On a switch's axle, which turns 52 degrees, an arm has to work two things at once. Its tip moves a slotted fork, 6 mm thick, whose underside is 80.5 mm above the axle and whose slot is 12.2 mm wide; the arm leans 27 degrees to one side of upright at OFF and 25 to the other at ON. The box's end plate is 95 mm above the axle. A 6 mm pin at 17 mm radius, 105 degrees round from the arm, moves a lock lever and must stay fixed. The axle drives by a 9 mm square, turned 11 degrees from the arm. When the fork is padlocked and the handle forced, the tip takes 240 N in the plane of swing and about 175 N sideways. Build 1,000 a year.

The arm must be long enough to stay in the fork when it leans, yet pass under the end plate when upright. With its round tip centred at 90 mm it reaches 94, 1 mm under the plate; leaning 27 degrees it still stands 3.7 mm into the fork.

The tip is 8 mm wide to pass the slot at an angle. From there the arm widens toward the hub, where bending is greatest. Beside the hub, 13 mm from the axle, it is about 18 mm wide: 240 N x 79 mm gives about 59 MPa.

The sideways push decides the thickness: 175 N x 79 mm on 18 x 6 mm is about 130 MPa. At 3 mm it would be four times that, beyond S355's yield.

The 9.2 mm square hole is cut at the given 11 degrees, so the arm cannot be mistimed by a small angle. A round toe with 4 mm of metal holds the pin in a reamed 5.97 mm press seat. The rest is laser cut, then zinc plated.

The model, in OpenSCAD:

```openscad
// Flag arm.

$fn = 96;

THICK = 6;
RUN = 0.2;
HANDLE_OFF = 106;
AXLE_SQUARE = 9;
ARM_OFF = 117;
ARM_R = 90;
ARM_HUB = 13;
ARM_TIP = 8;
TOE = polar(17, 222);
TOE_D = 6;
TOE_SEAT = TOE_D - 0.03;  // press fit

function polar(r, angle) = [r * cos(angle), r * sin(angle)];

module rounded_square(size, r) {
    offset(r = r) square(size - 2 * r, center = true);
}

linear_extrude(THICK)
difference() {
    union() {
        circle(ARM_HUB);
        hull() {
            circle(d = ARM_TIP);
            translate([ARM_R, 0]) circle(d = ARM_TIP);
        }
        polygon([[0, -10], [ARM_R - 18, -ARM_TIP / 2], [ARM_R - 18, ARM_TIP / 2], [0, 10]]);
        // a pin in the toe works the duct lock
        rotate(-ARM_OFF) translate(TOE) circle(TOE_D / 2 + 4);
    }
    rotate(-ARM_OFF) translate(TOE) circle(d = TOE_SEAT);
    rotate(HANDLE_OFF - ARM_OFF) rounded_square(AXLE_SQUARE + RUN, 0.6);
}
```
